A camera of 1 kg hangs under a drone from this plate, which a landing at 5 g loads with 50 N downward. Taking the centre of the camera's seat as datum, the camera base bolts up from below with four M4 screws on a 20 × 60 mm pattern, and four hexagon posts with M4 threads, 7 mm across flats, come down to the plate's upper face on a 20 × 36 mm pattern. The camera base must lie flat on the plate, which sits in a 33 × 73 mm opening in a plastic belly and is exposed to rain and dirt; the yearly need is 300.

The load is small and the threads matter most, because buyers will change cameras. I mill the plate from 6061-T6, 8 mm thick, which gives the M4 screws a thread two diameters deep.

Strength follows easily. Half the load, 25 N, acts 12 mm outside a post row. Even across the middle window, where 10 mm of width is left, the stress is about 3 MPa.

The posts' screws enter from the camera side, so their holes are countersunk and the heads leave the seat flat. At 32 × 72 mm the plate clears its opening by 0.5 mm all round and keeps 6 mm from each thread's centre to the edge.

A 22 mm square window with 5.2 mm corners lightens the middle. The corner radius lets a 10 mm cutter run round it.

The part in build123d (millimetres):

```python
"""Payload plate. The camera's base bears on z = 0."""

from build123d import *

PAYLOAD_SIZE = (32, 72, 8)
PAYLOAD_THREADS = (20, 60)
PAYLOAD_POST_GRID = (20, 36)
PAYLOAD_WINDOW = 22
POCKET_R = 5.2
M4_CLEAR = 4.5
M4_SINK = 9.2
UP = (Align.CENTER, Align.CENTER, Align.MIN)

with BuildPart() as plate:
    with BuildSketch():
        RectangleRounded(*PAYLOAD_SIZE[:2], 5)
        RectangleRounded(PAYLOAD_WINDOW, PAYLOAD_WINDOW, POCKET_R, mode=Mode.SUBTRACT)
        for grid, d in ((PAYLOAD_THREADS, 4), (PAYLOAD_POST_GRID, M4_CLEAR)):
            with GridLocations(*grid, 2, 2):
                Circle(d / 2, mode=Mode.SUBTRACT)
    extrude(amount=PAYLOAD_SIZE[2])
    with GridLocations(*PAYLOAD_POST_GRID, 2, 2):
        Cone(M4_SINK / 2, M4_CLEAR / 2, (M4_SINK - M4_CLEAR) / 2, align=UP, mode=Mode.SUBTRACT)

result = plate.part
```
